Three ceramic heating chips, each 28 x 16 x 3 mm, lie end to end in a heater rod, and this part feeds 230 V to one broad face of all three and passes their heat on to a thin insulating film wrapped round it. A like part of opposite polarity covers the other face. Measured from the rod's centre, the film ends at 51.5 mm, and the bus bar, 0.6 mm thick, stands across the rod with its near face at 52 mm and a slot 3.5 x 0.5 mm centred 6.3 mm above the centre line for one polarity and 6.3 mm below it for the other; the current is 5.2 / 4 = 1.3 A, the chips reach 225 °C, and with eight in a heater 160,000 are needed a year.

One flat piece does the whole job: a plate over the chips and a tag to the bus bar. I blank it from 0.3 mm phosphor bronze, which has no zinc to boil out when the tag is laser-welded.

The plate is 84 mm long, the length of three chips, but 15.6 mm high against their 16 mm. Its long edges thus lie 0.2 mm inside the chips' edges, and the path there from one polarity to the other over the ceramic is 3 + 2 x 0.2 = 3.4 mm. The corners are rounded and the burr faces the chips, so that neither cuts the film.

The tag is 3 mm wide and flush with one long edge, which centres it 6.3 mm off the middle. Turned over, the same part meets the other bar, so one die serves both polarities. The tag ends 53.2 mm from the rod's centre, 0.6 mm beyond the bar, and gives the weld metal to melt. Its section carries 1.3 / (3 x 0.3) = 1.4 A/mm².

The model, in OpenSCAD:

```openscad
// Electrode.

$fn = 96;

CHIPS = 3;
CHIP_L = 28;
ELECTRODE_T = 0.3;
ELECTRODE_H = 15.6;
TAG_W = 3;
BUS_T = 0.6;
F_BUS = 52;
PACK_L = CHIPS * CHIP_L;
BUS_RISE = (ELECTRODE_H - TAG_W) / 2;

ELECTRODE = [
    [PACK_L / 2, -ELECTRODE_H / 2, 1],
    [PACK_L / 2, ELECTRODE_H / 2, 1],
    [-F_BUS - 2 * BUS_T, ELECTRODE_H / 2, 0.5],
    [-F_BUS - 2 * BUS_T, BUS_RISE - TAG_W / 2, 0.5],
    [-PACK_L / 2, BUS_RISE - TAG_W / 2, 1],
    [-PACK_L / 2, -ELECTRODE_H / 2, 1]
];

function xy(corner) = [corner[0], corner[1]];
function unit(v) = v / norm(v);

// A polygon of square corners, each (x, y, corner radius).
module outline(corners) {
    n = len(corners);
    steps = $fn / 4;
    polygon([
        for (i = [0 : n - 1])
            let (
                p = xy(corners[i]),
                r = corners[i][2],
                u = unit(xy(corners[(i + n - 1) % n]) - p),
                v = unit(xy(corners[(i + 1) % n]) - p)
            )
            for (k = [0 : steps])
                let (a = 90 * k / steps)
                p + r * (u * (1 - sin(a)) + v * (1 - cos(a)))
    ]);
}

linear_extrude(ELECTRODE_T)
    outline(ELECTRODE);
```
